This part closes a sample vial by screwing into its neck, and carries a washer and a colour disc. Depths are from the tube's rim.

The polypropylene neck is 11.0 mm wide down to 8.9 mm. From 2.5 mm down it has a right-hand, single-start ridge: 3.2 mm pitch, 9.8 mm inside, 0.7 mm crest, 20° flanks. The mouth is 11.5 mm, with a conical seat narrowing to 11.0 mm between 0.7 and 0.9 mm deep.

The silicone washer (10.0 mm bore, 13.1 mm outside, 1.6 mm thick) must stay with the cap and be squeezed 0.3 mm by the rim, never over 30%.

The disc is 4.7 mm high and 10.2 mm across. Its three pads, 11.1 mm across, need 0.3 mm of squeeze; its foot ring spans 8.8 to 9.8 mm. It sits flush on top.

Gloved fingers apply 0.12 N·m, at worst 0.3. Box cells are 13.8 mm wide, with 13.5 mm above the rim. Autoclaved at 121 °C; kept over liquid nitrogen, down to -196 °C. Five million yearly.

Medical polypropylene bears the autoclave and shrinks with the neck in the cold. The cap is injection moulded: two slides form the thread and washer groove, and the core draws straight out of the hollow.

The plug's thread is 10.8 mm over 9.6 mm, which leaves 0.1 mm a side at crest and root and overlaps the ridge by 0.5 mm. Its tip stops 0.6 mm short of the neck's end.

The washer sits in a 10.0 mm groove behind an 11.4 mm collar, which also centres the cap in the mouth. Below the collar, a cone lands on the seat after 0.15 mm of overtightening and holds the squeeze to 28%.

The socket is a plain 10.8 mm bore with a ledge at 4.7 mm, so it squeezes the pads by 0.3 mm without an undercut. Forty ribs give gloves a grip; the widest point is the 13.5 mm flange over the washer.

The part in CadQuery (millimetres):

```python
"""Cap. The origin is the middle of the shoulder that carries the seal."""

from math import radians, tan
import cadquery as cq

PITCH = 3.2
CREST_D = 10.8
PLUG_D = 9.6
CREST_W = 1.8
FLANK = 20
FORM_DEPTH = 0.9  # of the thread's profile, with its root in the plug's wall
THREAD_Z = -4.2  # middle of the plug's upper crest at the front, from the cap's shoulder
THREAD_LEAD_IN = 0.4
SEAL_T = 1.6
SEAL_BORE = 10.0
HEAD_H = 8.6
HEAD_D = 12.7
HEAD_DRAFT = 1.3
CAP_EDGE = 0.3
FLANGE_D = 13.5
FLANGE_T = 0.4
COLLAR_D = 11.4
COLLAR_H = 0.3
CONE_H = 0.7
PLUG_L = 8.0
RIBS = 40
RIB_CIRCLE_D = 12.6
RIB_R = 0.4
RIB_H = 7.5
RIB_NOSE = 0.8
SOCKET_D = 10.8  # straight, as the insert's seat, with room for its skirt to bulge between the pads
SOCKET_LEAD_IN = (0.15, 0.8)  # wide, deep
LEDGE_D = 9.3
CORE_DRAFT = 1
HOLLOW_D = 8.0
HOLLOW_FLOOR_D = 7.7
HOLLOW_STEP = 1.5
PLUG_FLOOR_T = 1.0
INSERT_H = 4.7
LEDGE_Z = HEAD_H - INSERT_H
COLLAR_Z = -SEAL_T - COLLAR_H
TIP_Z = -SEAL_T - PLUG_L


def thread(crest_r, root_r, crest_w, front_z, outline):
    """Three turns, trimmed to a revolved outline; the top one's crest passes the front at front_z."""
    root_w = crest_w + 2 * FORM_DEPTH * tan(radians(FLANK))
    start_z = front_z - 2.75 * PITCH  # the turns start at +X, a quarter turn past the front
    turn = (
        cq.Workplane("XZ")
        .polyline([(root_r, -root_w / 2), (crest_r, -crest_w / 2), (crest_r, crest_w / 2), (root_r, root_w / 2)])
        .close()
        .sweep(cq.Wire.makeHelix(PITCH, PITCH, crest_r), isFrenet=True)
    )
    # The envelope's seam is at -X, clear of the turns' ends
    envelope = (
        cq.Workplane("XZ")
        .polyline(outline)
        .close()
        .revolve(360, (0, 0, 0), (0, 1, 0))
        .rotate((0, 0, 0), (0, 0, 1), 180)
    )
    turns = [turn.translate((0, 0, start_z + k * PITCH)).intersect(envelope).val() for k in range(3)]
    return cq.Workplane("XY").newObject(turns)


def grip_rib():
    """A round rib with a tapered nose, leaning with the head's draft."""
    return (
        cq.Workplane("XZ")
        .moveTo(0, FLANGE_T / 2)
        .lineTo(RIB_R, FLANGE_T / 2)
        .lineTo(RIB_R, RIB_H - RIB_NOSE)
        .tangentArcPoint((0, RIB_H), relative=False)
        .close()
        .revolve(360, (0, 0, 0), (0, 1, 0))
        .rotate((0, 0, 0), (0, 1, 0), -HEAD_DRAFT)
    )


top_r = HEAD_D / 2 - HEAD_H * tan(radians(HEAD_DRAFT))
step_r = LEDGE_D / 2 - (LEDGE_Z - HOLLOW_STEP) * tan(radians(CORE_DRAFT))
lead_w, lead_h = SOCKET_LEAD_IN
r, root_r = CREST_D / 2, CREST_D / 2 - FORM_DEPTH
foot = 0.05  # the thread's lead-in cone starts this far above the tip, inside the plug's rounded edge
foot_r = root_r + foot * FORM_DEPTH / THREAD_LEAD_IN
outline = [(0, TIP_Z + foot), (foot_r, TIP_Z + foot), (r + FORM_DEPTH, TIP_Z + 2 * THREAD_LEAD_IN),
           (r + FORM_DEPTH, 0), (0, 0)]
ridge = thread(r, root_r, CREST_W, THREAD_Z, outline)
rib = grip_rib()

# Plug, cone, collar, seal groove, flange and head
outside = (
    cq.Sketch()
    .polygon([(0, TIP_Z), (PLUG_D / 2, TIP_Z), (PLUG_D / 2, COLLAR_Z - CONE_H), (COLLAR_D / 2, COLLAR_Z),
              (COLLAR_D / 2, -SEAL_T), (SEAL_BORE / 2, -SEAL_T), (SEAL_BORE / 2, 0), (FLANGE_D / 2, 0),
              (FLANGE_D / 2, FLANGE_T), (HEAD_D / 2, FLANGE_T), (top_r, HEAD_H), (0, HEAD_H), (0, TIP_Z)])
    .vertices("(<Y or >Y) and (not <X)")
    .fillet(CAP_EDGE)
    .reset()
)
cap = cq.Workplane("XZ").placeSketch(outside).revolve(360, (0, 0, 0), (0, 1, 0))
ribs = (
    cq.Workplane("XY")
    .polarArray(RIB_CIRCLE_D / 2, 0, 360, RIBS)
    .eachpoint(lambda loc: rib.val().moved(loc))
)
cap = cap.union(ribs)

# Socket with lead-in and ledge for the insert, and the hollow down to the plug's floor
hollow = (
    cq.Sketch()
    .polygon([(0, TIP_Z + PLUG_FLOOR_T), (HOLLOW_FLOOR_D / 2, TIP_Z + PLUG_FLOOR_T), (HOLLOW_D / 2, 0),
              (step_r, HOLLOW_STEP), (LEDGE_D / 2, LEDGE_Z), (SOCKET_D / 2, LEDGE_Z), (SOCKET_D / 2, HEAD_H - lead_h),
              (SOCKET_D / 2 + lead_w, HEAD_H), (0, HEAD_H), (0, TIP_Z + PLUG_FLOOR_T)])
    .vertices(cq.selectors.BoxSelector((1, TIP_Z, -1), (SOCKET_D, LEDGE_Z - 1, 1)))
    .fillet(PLUG_FLOOR_T / 2)
    .reset()
)
cap = cap.cut(cq.Workplane("XZ").placeSketch(hollow).revolve(360, (0, 0, 0), (0, 1, 0)))
cap = cap.union(ridge)

result = cap
```
